One of two side plates of a rover's tether winch; with the winch taken off the rover, it must slip off sideways for a new rope. Positions (y, z) are from the wheel axis, y to the rear, z up.

- Axle beams end at z = 38. Brackets on the outside take M5 screws at (±35.5, 51).
- Drum bearing at (0, 110): 22 mm ring, flange on the inner face, up to 155 N.
- Cross bar, 12.7 x 25.4, upright, centred at (-39.5, 177.3): 4 mm dowel there, M4 screws 7.5 above and below.
- NEMA 17 motor outside at (-71, 88): 22 pilot, M3 on a 31 square; thrust up to 165 N.
- Two 5 mm guide rods, pressed in from inside, at (-71, 63) and (-71, 113).
- Home switch inside: M3 at (-78.5, 124) and (-71.5, 124).
- A 20 mm motor brake passes at (0, 172), next to a 30 mm motor cap. Its 3 mm cable leaves upward at the plate's outer face.
- Three a year.

Almost every feature is a hole square to one face, so this is a flat plate: 6.35 mm 6061, cut by laser. Only the seats that locate something are reamed.

The drum bearing gets 22.02 mm and the dowel 4.02 mm. Both slip, with lead-ins on both faces, so the plate comes off without a puller. The rods stay with it: their seats are 0.03 mm under size and 4.8 mm deep, and the drilled bottom stops each rod. A 3 mm hole behind lets the air out.

Around the brake I cut a slot 32 mm wide and open at the top. A closed hole would trap the cable, which leaves partly within the plate's thickness.

The outline steps forward to carry the stepper and narrows toward the bar. The stepper's 165 N acts 37 mm above the bracket screws. Even without help from the bar that is 6.1 N m, about 8 MPa in the plate.

The part in FreeCAD (millimetres):

```python
"""Winch stepper plate. Its x and y are the brief's y and z; its outer face is at z = 0, its inner face at z = WINCH_T."""

import math

import FreeCAD as App
import Part
from FreeCAD import Vector

CLEAR = {2.5: 2.7, 3: 3.4, 4: 4.5, 5: 5.5, 6: 6.6}
LEAD = 0.5  # lead-in chamfer of seats
ROD_PRESS = 0.03
SLIP = 0.02
BEAM = 25
BEAM_Y = 35.5
BEAM_LOW = 13
BEAM_TOP = BEAM_LOW + BEAM
SWITCH_HOLES = (12.5, 19.5)
WINCH_T = 6.35
WINCH_TOP = 190
WINCH_PLATE = [(-47, BEAM_TOP, 1), (47, BEAM_TOP, 2), (47, 88, 8), (22, 150, 8), (22, WINCH_TOP, 8), (-46, WINCH_TOP, 3), (-46, 151, 3), (-66, 131, 3), (-94, 131, 4), (-94, 60, 3)]
DRUM_Z = 110
WINCH_MOTOR_Z = 172
BRIDGE_H = 25.4
BRIDGE_Y = -39.5
BRIDGE_SCREWS = 15
BRIDGE_Z = WINCH_TOP - BRIDGE_H / 2
DOWEL_D = 4
DRUM_BEARING = (10, 22, 6, 25, 1.5)  # F6900
WIND_Y = -71
WIND_Z = 88
WIND_ROD = 25
WIND_ROD_D = 5
NEMA17_HOLES = 31
NEMA17_PILOT = 22
WIND_ROD_SEAT = 4.8
WIND_ROD_DRILL = WIND_ROD_D - 0.2
WIND_ROD_VENT = 3
GUSSET_UP = 13
HOME_SWITCH, MOTOR_NOTCH = (-91, 124), 32


def square(pitch):
    return [(x * pitch / 2, y * pitch / 2) for x, y in ((1, 1), (-1, 1), (-1, -1), (1, -1))]


def outline(corners):
    """A face through corners (x, y, radius)."""
    arcs = []
    for i, (x, y, radius) in enumerate(corners):
        corner = Vector(x, y, 0)
        before = (Vector(*corners[i - 1][:2], 0) - corner).normalize()
        after = (Vector(*corners[(i + 1) % len(corners)][:2], 0) - corner).normalize()
        half = before.getAngle(after) / 2
        reach = radius / math.tan(half)
        middle = corner + (before + after).normalize() * (radius / math.sin(half) - radius)
        arcs.append((corner + before * reach, middle, corner + after * reach))
    edges = []
    for i, arc in enumerate(arcs):
        edges.append(Part.LineSegment(arcs[i - 1][2], arc[0]).toShape())
        edges.append(Part.Arc(*arc).toShape())
    return Part.Face(Part.Wire(edges))


def bore(plate, place, diameter, depth=WINCH_T, lead=0):
    """A hole down from the inner face."""
    x, y = place
    plate = plate.cut(Part.makeCylinder(diameter / 2, depth, Vector(x, y, WINCH_T - depth)))
    if lead:
        plate = plate.cut(Part.makeCone(diameter / 2, diameter / 2 + lead, lead, Vector(x, y, WINCH_T - lead)))
    return plate


WIND_RODS = [(WIND_Y, WIND_Z + s * WIND_ROD) for s in (-1, 1)]
BRIDGE_HOLES = [(BRIDGE_Y, BRIDGE_Z + s * BRIDGE_SCREWS / 2) for s in (-1, 1)]
GUSSET_HOLES = [(s * BEAM_Y, BEAM_TOP + GUSSET_UP) for s in (-1, 1)]
WIND_MOTOR_HOLES = [(WIND_Y + y, WIND_Z + z) for y, z in square(NEMA17_HOLES)]
HOME_HOLES = [(HOME_SWITCH[0] + y, HOME_SWITCH[1]) for y in SWITCH_HOLES]
STEPPER_PLATE_SEATS = {(0, DRUM_Z): DRUM_BEARING[1] + SLIP, (WIND_Y, WIND_Z): NEMA17_PILOT, (BRIDGE_Y, BRIDGE_Z): DOWEL_D + SLIP}


def winch_plate(seats):
    """What both side plates have; each reamed seat has a lead-in on both faces."""
    plate = outline(WINCH_PLATE).extrude(Vector(0, 0, WINCH_T))
    for centre, diameter in seats.items():
        plate = bore(plate, centre, diameter, WINCH_T, LEAD)
        plate = plate.cut(Part.makeCone(diameter / 2 + LEAD, diameter / 2, LEAD, Vector(*centre, 0)))
    for places, diameter in ((BRIDGE_HOLES, CLEAR[4]), (GUSSET_HOLES, 5)):
        for place in places:
            plate = bore(plate, place, diameter)
    return plate


plate = winch_plate(STEPPER_PLATE_SEATS)
for rod in WIND_RODS:
    plate = bore(plate, rod, WIND_ROD_D - ROD_PRESS, WIND_ROD_SEAT, LEAD)
    plate = bore(plate, rod, WIND_ROD_VENT)
    tip = 0.3 * WIND_ROD_DRILL
    plate = plate.cut(Part.makeCone(0, WIND_ROD_DRILL / 2, tip, Vector(*rod, WINCH_T - WIND_ROD_SEAT - tip)))

r = MOTOR_NOTCH / 2
notch_top = 2 * WINCH_TOP - WINCH_MOTOR_Z
sides = Part.makePolygon([
    Vector(r, WINCH_MOTOR_Z, 0),
    Vector(r, notch_top, 0),
    Vector(-r, notch_top, 0),
    Vector(-r, WINCH_MOTOR_Z, 0),
])
end = Part.Arc(Vector(-r, WINCH_MOTOR_Z, 0), Vector(0, WINCH_MOTOR_Z - r, 0), Vector(r, WINCH_MOTOR_Z, 0)).toShape()
notch = Part.Face(Part.Wire(sides.Edges + [end]))
plate = plate.cut(notch.extrude(Vector(0, 0, WINCH_T)))

for places, diameter in ((WIND_MOTOR_HOLES, CLEAR[3]), (HOME_HOLES, 3)):
    for place in places:
        plate = bore(plate, place, diameter)

result = plate.removeSplitter()
Part.show(result)
```
